This is the body of a lawn sprinkler. It stands on grass, takes water from a hose at one side and carries an upright rotating head. Heights are from the ground.

1. The head's fixed sleeve has an M16 x 1 thread. Its foot sits at 26.5 mm, with 12 mm of thread engaged. A 21 mm hexagon nut locks it from above.
2. A 14 mm flange turns below the sleeve, down to 22.2 mm. Water must pass under it.
3. The inlet is a G3/4 female thread with a horizontal axis. A hose tail with a flat end, 23.6 mm across, presses a rubber washer of 25 x 16 x 2 mm. The washer must stay in place when the tail is off.
4. Loads: 150 N down on the head, a 150 N pull along the hose, 6 bar.
5. It slides over turf when dragged, and stands on a 20 degree slope with the head's top near 94 mm.
6. It lives outdoors. Keep it light. 100,000 a year.

Zinc die casting suits this volume and gives the elbow, feet and thread stock in one piece, painted against the weather.

Two open wings of 3.5 mm rail put the runners 110 mm apart over their outer edges. They slope 8 degrees up to the saddle, 5.5 mm off the ground, so only a 2 mm strip under each runner touches a flat floor. Round ends let the wings slide. Each neck is 13.1 x 3.5 mm after draft: 75 N at 40 mm gives about 112 MPa, against a yield near 220.

The water way is 19 mm at the inlet and tapers for its core to a ball end under the socket. This leaves over 13 mm below the middle of the turning flange. The barrel's wall starts at 2 mm.

The inlet is 10 mm deep. A 26.7 mm undercut ends the thread and holds the 25 mm washer behind the 24.5 mm bore. The socket's top, at 38.5 mm, is the nut's seat. A pocket under the saddle saves metal.

The model, in CadQuery:

```python
"""Base."""

import cadquery as cq
from math import asin, atan2, hypot, radians, sqrt, tan

INLET_D, INLET_PITCH, INLET_BORE = 26.44, 1.814, 24.5
PIPE_ANGLE = 55
PIPE_TIP = 0.3
STEM_D = 16
STEM_DRILL = 15
DRAFT, SHORT_DRAFT, STEEP_DRAFT, EDGE_R = 0.7, 1.5, 3, 0.6
INLET_Z, MOUTH_X = 17.5, -46.5
COLLAR_D, COLLAR_L = 32, 12
BARREL_D, BLEND_R = 23, 6
SOCKET_TOP = 38.5
SADDLE_X, SADDLE_Z = -22, 5.5
SKIRT, POCKET_H = 2, 3.5  # pocket under the saddle
PASSAGE_D = 19
INLET_DEPTH, UNDERCUT_D, UNDERCUT_L, MOUTH_CHAMFER = 10, 26.7, 3, 1.1
STEM_TAPPED, STEM_DRILLED = 13.5, 18
WING_Y, WING_ENDS, WING_R = 55, (-57.5, 51.5), 13
WING_APEX, WING_SLOPE = 18, 8
RAIL_W, RAIL_H = 3.5, 3.5
RIB_X, NECK_W, WINDOW_R, NECK_R = -6.5, 13.5, 3, 2
SOLE_W = 2  # flat under the runner
THREAD_START = 0.5
SEAL_T = 2
SEAL_SQUEEZE = 0.35
SEAT_X = MOUTH_X + INLET_DEPTH
BARB_X = SEAT_X - SEAL_T + SEAL_SQUEEZE
LEAN = tan(radians(DRAFT))
BARB_AT = cq.Location((BARB_X, 0, INLET_Z), (0, 1, 0), -90)


def pipe_groove(root, rim):
    """One turn of a G3/4 groove about Z, which opens from the radius of its root to that of its rim."""
    wide = PIPE_TIP / 2 + abs(rim - root) * tan(radians(PIPE_ANGLE / 2))
    turn = cq.Wire.makeHelix(INLET_PITCH, INLET_PITCH, root)
    return (
        cq.Workplane("XZ")
        .polyline([(root, -PIPE_TIP / 2), (rim, -wide), (rim, wide), (root, PIPE_TIP / 2)])
        .close()
        .sweep(turn, isFrenet=True)
    )


def wing_corner(end_x):
    """Where the inner rail, tangent to the round end, would meet the runner."""
    side = 1 if end_x > RIB_X else -1
    run, rise = abs(end_x - RIB_X) - WING_R, WING_Y - WING_R - WING_APEX
    slant = atan2(rise, run) - asin(WING_R / hypot(run, rise))
    return RIB_X + side * (WING_Y - WING_APEX) / tan(slant), WING_Y


def arch():
    """The room under the sled, which rises from both runners to the saddle."""
    sole = WING_Y - SOLE_W
    crown = sole - SADDLE_Z / tan(radians(WING_SLOPE))
    return (
        cq.Workplane("YZ")
        .polyline([(-sole, 0), (sole, 0), (crown, SADDLE_Z), (-crown, SADDLE_Z)])
        .close()
        .extrude(2 * WING_Y, both=True)
    )


def wing():
    """One sled wing: a loop of rail with a cross rib, and the neck that carries it."""
    apex = (RIB_X, WING_APEX)
    loop = (
        cq.Sketch()
        .polygon([apex, *map(wing_corner, WING_ENDS[::-1]), apex])
        .vertices(">Y")
        .fillet(WING_R)
        .reset()
    )
    windows = (
        loop.copy()
        .wires()
        .offset(-RAIL_W, mode="i")
        .reset()
        .push([(RIB_X, 0)])
        .rect(RAIL_W, 2 * WING_Y, mode="s")
        .reset()
        .vertices(cq.selectors.BoxSelector((RIB_X - RAIL_W, 0, -1), (RIB_X + RAIL_W, WING_Y, 1)))
        .fillet(WINDOW_R)
        .reset()
    )
    plan = (
        loop.copy()
        .push([apex])
        .rect(NECK_W, WING_APEX)
        .reset()
        .clean()
        .vertices(
            cq.selectors.BoxSelector(
                (RIB_X - NECK_W, WING_APEX, -1), (RIB_X + NECK_W, WING_APEX + RAIL_W, 1)
            )
        )
        .fillet(NECK_R)
        .reset()
    )
    height = SADDLE_Z + 2 * RAIL_H
    above = (
        cq.Workplane("XY", origin=(0, WING_Y - SOLE_W, RAIL_H))
        .transformed(rotate=(-WING_SLOPE, 0, 0))
        .rect(4 * WING_Y, 4 * WING_Y)
        .extrude(WING_Y)
    )
    return (
        cq.Workplane("XY")
        .placeSketch(plan)
        .extrude(height, taper=SHORT_DRAFT)
        .cut(cq.Workplane("XY").placeSketch(windows).extrude(height, taper=-SHORT_DRAFT))
        .cut(above)
        .faces(">Z")
        .edges()
        .fillet(EDGE_R)
        .cut(arch())
    )


def elbow():
    """The solid outside of the water way: upright socket, saddle, barrel and collar."""
    r, drop, back = BARREL_D / 2, INLET_Z - SADDLE_Z, MOUTH_X + COLLAR_L
    foot = r + drop * LEAN
    socket = cq.Solid.makeCone(
        r + (SOCKET_TOP - SADDLE_Z) * LEAN, r, SOCKET_TOP - SADDLE_Z, cq.Vector(0, 0, SADDLE_Z)
    )
    saddle = (
        cq.Workplane("YZ", origin=(SADDLE_X, 0, INLET_Z))
        .moveTo(r, 0)
        .threePointArc((0, r), (-r, 0))
        .lineTo(-foot, -drop)
        .lineTo(foot, -drop)
        .close()
        .extrude(-SADDLE_X)
    )
    behind = (
        cq.Workplane("XY", origin=(SADDLE_X, 0, INLET_Z))
        .transformed(rotate=(0, 90 - STEEP_DRAFT, 0))
        .rect(4 * BARREL_D, 4 * BARREL_D)
        .extrude(-BARREL_D)
    )
    half = (
        cq.Sketch()
        .polygon(
            [
                (MOUTH_X, 0),
                (SADDLE_X + 1, 0),
                (SADDLE_X + 1, r),
                (back + 0.3, r),
                (back, COLLAR_D / 2),
                (MOUTH_X, COLLAR_D / 2),
                (MOUTH_X, 0),
            ]
        )
        .vertices(cq.selectors.BoxSelector((MOUTH_X - 1, 1, -1), (SADDLE_X, COLLAR_D, 1)))
        .fillet(EDGE_R)
        .reset()
    )
    barrel = (
        cq.Workplane("XY", origin=(0, 0, INLET_Z))
        .placeSketch(half)
        .revolve(360, (0, 0, 0), (1, 0, 0))
    )
    # The seam between the saddle and the upright socket
    seam = cq.selectors.BoxSelector(
        (SADDLE_X + 1, -BARREL_D, 0), (0, BARREL_D, SOCKET_TOP - 1), boundingbox=True
    )
    return (
        cq.Workplane(obj=socket)
        .union(saddle)
        .edges(seam)
        .fillet(BLEND_R)
        .faces(">Z")
        .edges()
        .fillet(EDGE_R)
        .cut(behind)
        .union(barrel)
    )


def ball_ended(x, r, taper=0):
    """A rod on the inlet's axis, from x to a ball end under the upright socket."""
    ball = r + x * taper
    return (
        cq.Workplane("XZ", origin=(0, 0, INLET_Z))
        .moveTo(x, 0)
        .lineTo(x, r)
        .lineTo(0, ball)
        .threePointArc((ball * sqrt(0.5), ball * sqrt(0.5)), (ball, 0))
        .close()
        .revolve(360, (0, 0, 0), (1, 0, 0))
    )


def pocket():
    # Hollows the saddle from below, up to the wall of the water way
    r = BARREL_D / 2 - SKIRT
    end = SADDLE_X + 1.5 * SKIRT
    plan = (
        cq.Sketch()
        .segment((0, r), (end, r))
        .segment((end, r), (end, -r))
        .segment((end, -r), (0, -r))
        .arc((0, -r), (r, 0), (0, r))
        .assemble()
        .vertices("<X")
        .fillet(EDGE_R)
        .reset()
    )
    return (
        cq.Workplane("XY", origin=(0, 0, SADDLE_Z))
        .placeSketch(plan)
        .extrude(POCKET_H, taper=STEEP_DRAFT)
        .cut(ball_ended(SADDLE_X, BARREL_D / 2))
    )


def at_neck(edge):
    """Whether an edge lies where the neck of a wing meets the elbow, above the saddle's foot."""
    c = edge.Center()
    return (
        abs(c.x - RIB_X) < NECK_W
        and BARREL_D / 2 - 0.5 < abs(c.y) < BARREL_D / 2 + 1
        and SADDLE_Z + 0.5 < c.z < SADDLE_Z + 5
    )


def base_outside():
    """The base without its water way."""
    one = wing()
    return (
        elbow()
        .union(one)
        .union(one.mirror("XZ"))
        .edges()
        .filter(at_neck)
        .fillet(EDGE_R)
        .cut(pocket())
    )


# G3/4 socket; the undercut ends the thread and keeps the washer on its seat
inlet = (
    cq.Workplane("XY", origin=(0, 0, INLET_Z))
    .polyline(
        [
            (MOUTH_X, 0),
            (MOUTH_X, INLET_BORE / 2 + MOUTH_CHAMFER),
            (MOUTH_X + MOUTH_CHAMFER, INLET_BORE / 2),
            (SEAT_X - UNDERCUT_L, INLET_BORE / 2),
            (SEAT_X - UNDERCUT_L, UNDERCUT_D / 2),
            (SEAT_X, UNDERCUT_D / 2),
            (SEAT_X, 0),
        ]
    )
    .close()
    .revolve(360, (0, 0, 0), (1, 0, 0))
)

base = base_outside().cut(ball_ended(SEAT_X, PASSAGE_D / 2, LEAN)).cut(inlet)

groove = pipe_groove(INLET_D / 2, INLET_BORE / 2 - 0.1).val()
for k in range(int(INLET_DEPTH / INLET_PITCH)):
    base = base.cut(groove.moved(BARB_AT * cq.Location((0, 0, THREAD_START + k * INLET_PITCH))))

# M16x1 socket
result = (
    base.faces(">Z")
    .workplane(origin=(0, 0, SOCKET_TOP))
    .cboreHole(STEM_DRILL, STEM_D, STEM_TAPPED, STEM_DRILLED)
)
```
